- Button in the middle of a robot's illuminated ear. It also holds the ear's light ring against the head.
- Light ring: 30 mm thick, flat front of 66 mm diameter, central bore of 12.2 mm.
- Datum: the ring's front face, on its axis.
- Head: a flush M4 thread on the axis, 11 mm long, whose mouth lies 30 mm behind the datum.
- The ring must be clamped, not loose, and the cap has to come off from outside without opening the head.
- No screw may show.
- Load: hand tightening and cleaning. It must not project more than 15 mm.
- 240 a year.

With no screw allowed in front, the cap itself becomes the screw. A 12 mm stem runs through the ring's bore with 0.1 mm play all round. Its end is tapped M4, 12 mm deep, for a headless 20 mm stud that goes half into the head. Turning the cap by hand tightens or frees the ear.

The stem is 29.3 mm long, 0.7 mm shorter than the ring is thick, so the cap bears on the ring before the stem reaches the head. Making it only 0.2 mm shorter is too little to be sure of that. With an ordinary ±0.2 mm on both lengths, a stem of 30.0 mm can then meet a ring of 29.8 mm, which is 0.2 mm loose. The 29.3 mm stem leaves a gap of at least 0.3 mm, and the stud still has 9.3 mm of thread in it.

The button is 58 mm across and leaves a 4 mm band of the ring's front in view. It rises 12 mm in a dome of 50 mm radius over a straight edge of about 2.7 mm, which fingers can grip.

It is turned from white ABS rod, stem first and then the dome. The colour goes right through, so it needs no paint.

The model, in FreeCAD:

```python
"""Ear cap. With a stud in its stem, it screws into the head from outside."""

import math
import FreeCAD as App
import Part
from FreeCAD import Vector

EAR_H = 30
EAR_CAP_D = 58
EAR_CAP_H = 12
UP = Vector(0, 0, 1)
AHEAD = Vector(1, 0, 0)


def turned(*profile):
    """A solid of revolution about z, from its (radius, z) corners."""
    points = [Vector(r, 0, z) for r, z in profile]
    face = Part.Face(Part.makePolygon(points + points[:1]))
    return face.revolve(Vector(0, 0, 0), UP, 360)


def tapped_hole(d, pitch, depth):
    """What drill and tap take out below z = 0."""
    core, floor = (d - pitch) / 2, -depth - 4 * pitch
    return turned((0, 0), (0, floor - 0.6 * core), (core, floor), (core, -depth), (d / 2, -depth), (d / 2, 0))


EAR_STEM_D = 12
EAR_STEM_L, EAR_CAP_R, EAR_TAP_DEPTH = EAR_H - 0.7, 50, 12  # the stem ends short of the head, so that the cap clamps the ring

crown = EAR_CAP_R - math.sqrt(EAR_CAP_R ** 2 - (EAR_CAP_D / 2) ** 2)
outline = Part.makePolygon([
    Vector(0, 0, EAR_CAP_H),
    Vector(0, 0, -EAR_STEM_L),
    Vector(EAR_STEM_D / 2, 0, -EAR_STEM_L),
    Vector(EAR_STEM_D / 2, 0, 0),
    Vector(EAR_CAP_D / 2, 0, 0),
    Vector(EAR_CAP_D / 2, 0, EAR_CAP_H - crown),
])
half = math.asin(EAR_CAP_D / 2 / EAR_CAP_R) / 2
dome = Part.Arc(
    Vector(EAR_CAP_D / 2, 0, EAR_CAP_H - crown),
    Vector(EAR_CAP_R * math.sin(half), 0, EAR_CAP_H - EAR_CAP_R * (1 - math.cos(half))),
    Vector(0, 0, EAR_CAP_H),
).toShape()
cap = Part.Face(Part.Wire(outline.Edges + [dome])).revolve(Vector(0, 0, 0), UP, 360)

hole = tapped_hole(4, 0.7, EAR_TAP_DEPTH)
hole.Placement = App.Placement(Vector(0, 0, -EAR_STEM_L), App.Rotation(AHEAD, 180))
cap = cap.cut(hole)

result = cap
Part.show(result)
```
